- Job: joins the last drive of a robot arm to its tool end, and closes the seam to the hand.
- Datum: the axis, and the face that meets the tool body, z = 0; z points to the drive.
- Drive: a 60 mm gear bears at z 10, with twelve M3 on a 54 mm circle driven from the tool's side. A lip seal of 24 × 3 mm, and a hollow shaft with a 20 mm seat.
- Hand: a fixed 82 mm bore starting at z 10.
- Tool body: 88 mm across, 64 mm bore, six M3 on a 73 mm circle, one 3 mm dowel.
- Light ring: 83 mm bore, 6.8 mm high, floating between two 1 mm O-rings in the 7 mm from z 0; an LED strip 4 mm wide goes inside it, and its plugged lead must reach the tool body.
- Load: 69 N m peak twist; 15 N m bending from 5 kg at 0.3 m.
- 360°/s, IP54. 400 a year.

Gear, seals, light and tool body all need the same axis, so this is a turned part. I take 7075-T6, because M3 threads 7 mm deep carry the tool, and anodise it.

Toward the drive, a 60 mm recess centres the gear. Twelve M3 at 2.5 kN hold 12 × 2500 × 0.15 × 0.027 = 121 N m, above 69. Their heads are sunk, so they stay clear of the leads in the tool body's bore.

An 81.6 mm spigot reaches into the hand's bore. Its groove is 79.4 mm across and takes a 1.5 mm O-ring. The gap to the bore is 1.3 mm, a squeeze of 13%, light enough for a greased ring that turns. An 88 mm rim stops 0.5 mm short of the hand.

Below the rim, the hub is 80 mm across for the LED strip, and 82.8 mm at the top to centre the light ring. A 3 mm spigot centres the tool body. A 5 mm slot, open toward the tool, lets the LED lead be laid in with its plug on.

CAD program (FreeCAD, mm):

```python
"""Tool hub. The output flange of J6, the arm's last drive, and the upper half of the tool end. A greased O-ring on its spigot runs in the hand's bore."""

import math
import FreeCAD as App
import Part
from FreeCAD import Vector

LEAD_IN = 0.5
SLIP = 0.08  # comes off a pilot
PITCH = {2: 0.4, 2.5: 0.45, 3: 0.5, 4: 0.7, 5: 0.8, 6: 1, 8: 1.25, 10: 0.75}  # ISO 261; M10 is fine
CLEAR = {2: 2.4, 2.5: 2.9, 3: 3.4, 4: 4.5, 5: 5.5, 6: 6.6, 8: 9}  # ISO 273
HEAD = {2: 3.8, 2.5: 4.5, 3: 5.5, 4: 7, 6: 10}  # ISO 4762
DOWEL_D, DOWEL_L = 3, 6  # ISO 2338


class SMALL:  # J4 to J6: size 17 hat gear, 60 x 10 motor, 6804 and 6701 bearings
    screw, count = 3, 12
    flange, spline_d, spline_pcd = 10, 60, 54
    nose, seal_d, seal = 18, 24, 3
    start = 180 / count


PILOT_L = 3
TOOL_D = 88
LIGHT_H = 7
LIGHT_BORE = 83
LIGHT_PLAY = 0.1
HUB_D = 80
TOOL_BORE = 64
TOOL_PCD = 73
HUB_SPIGOT = 81.6
HUB_TOP = 13.7
HUB_GROOVE_D = 79.4
HUB_GROOVE = (10.8, 12.8)
TOOL_SCREW_START = 15
TOOL_DOWEL_ANGLE = 165
LIGHT_LEAD_ANGLE = 90
LIGHT_LOOP_R = 30.5
LIGHT_SLOT = 5


def polar(r, angle):
    return r * math.cos(math.radians(angle)), r * math.sin(math.radians(angle))


def circle_of(pcd, count, start=0):
    return [polar(pcd / 2, start + 360 * k / count) for k in range(count)]


def outline(*corners):
    """Half section of a round piece; a corner is (diameter, z) or (diameter, z, chamfer)."""
    spots, points = [Vector(c[0] / 2, 0, c[1]) for c in corners], []
    for k, corner in enumerate(corners):
        if len(corner) > 2:
            for p in (spots[k - 1], spots[(k + 1) % len(spots)]):
                points.append(spots[k] + (p - spots[k]).normalize() * corner[2])
        else:
            points.append(spots[k])
    return Part.Face(Part.makePolygon(points + [points[0]]))


def band(inner, outer, z0, z1):
    return outline((inner, z0), (outer, z0), (outer, z1), (inner, z1))


def turned(face):
    return face.revolve(Vector(0, 0, 0), Vector(0, 0, 1), 360)


def axial(spots, z, d, depth):
    """Like round holes that run up from z."""
    return [Part.makeCylinder(d / 2, depth, Vector(x, y, z)) for x, y in spots]


def output_screw_holes(s, below=0):
    sunk = s.screw + 0.4
    spots = circle_of(s.spline_pcd, s.count, s.start)
    return (axial(spots, sunk, CLEAR[s.screw], s.flange - sunk)
            + axial(spots, -below, HEAD[s.screw] + 0.5, sunk + below))


def flange_inside(s, top, front):
    """From the rigid gear's pilot, past the lip seal, to the seat of the output shaft."""
    floor = s.flange - s.seal
    return [(s.spline_d, top, LEAD_IN), (s.spline_d, s.flange), (s.seal_d, s.flange, LEAD_IN),
            (s.seal_d, floor), (s.nose + 2, floor), (s.nose + 2, 1.5, 0.3), (s.nose + 5, 1.5), (s.nose + 5, front, 0.3)]


def tool_screw_spots():
    return circle_of(TOOL_PCD, 6, TOOL_SCREW_START)


def tool_hub_holes():
    return (output_screw_holes(SMALL, PILOT_L)
            + axial(tool_screw_spots(), 0, 3, 7)
            + axial(tool_screw_spots(), 0, 3 - PITCH[3], 7 + 2 * PITCH[3])
            + axial([polar(TOOL_PCD / 2, TOOL_DOWEL_ANGLE)], 0, DOWEL_D, DOWEL_L / 2 + 0.3))


def light_lead_slot():
    """Open toward the tool body, so that the light's lead is laid in with its plug on"""
    r, inner, outer = LIGHT_SLOT / 2, LIGHT_LOOP_R, HUB_D / 2 + LIGHT_SLOT / 2
    a, b = Vector(inner, -r, -PILOT_L), Vector(outer, -r, -PILOT_L)
    c, d = Vector(outer, r, -PILOT_L), Vector(inner, r, -PILOT_L)
    end = Part.Arc(d, Vector(inner - r, 0, -PILOT_L), a)
    wire = Part.Wire([Part.LineSegment(a, b).toShape(), Part.LineSegment(b, c).toShape(),
                      Part.LineSegment(c, d).toShape(), end.toShape()])
    room = Part.Face(wire).extrude(Vector(0, 0, PILOT_L + LIGHT_H / 2 + 1))
    room.rotate(Vector(0, 0, 0), Vector(0, 0, 1), LIGHT_LEAD_ANGLE)
    return room


s, rim, pilot, step = SMALL, SMALL.flange - 0.5, LIGHT_BORE - 2 * LIGHT_PLAY, LIGHT_H - 1.4
hub = turned(outline(
    (TOOL_BORE - SLIP, -PILOT_L, LEAD_IN), (TOOL_BORE - SLIP, 0), (HUB_D, 0, LEAD_IN), (HUB_D, step), (pilot, step, 0.3), (pilot, LIGHT_H),
    (TOOL_D, LIGHT_H), (TOOL_D, rim, 0.3), (HUB_SPIGOT, rim), (HUB_SPIGOT, HUB_TOP, 0.3), *flange_inside(s, HUB_TOP, -PILOT_L)))
hub = hub.cut(turned(band(HUB_GROOVE_D, TOOL_D, *HUB_GROOVE)))
for hole in tool_hub_holes():
    hub = hub.cut(hole)
hub = hub.cut(light_lead_slot())

result = hub.removeSplitter()
Part.show(result)
```
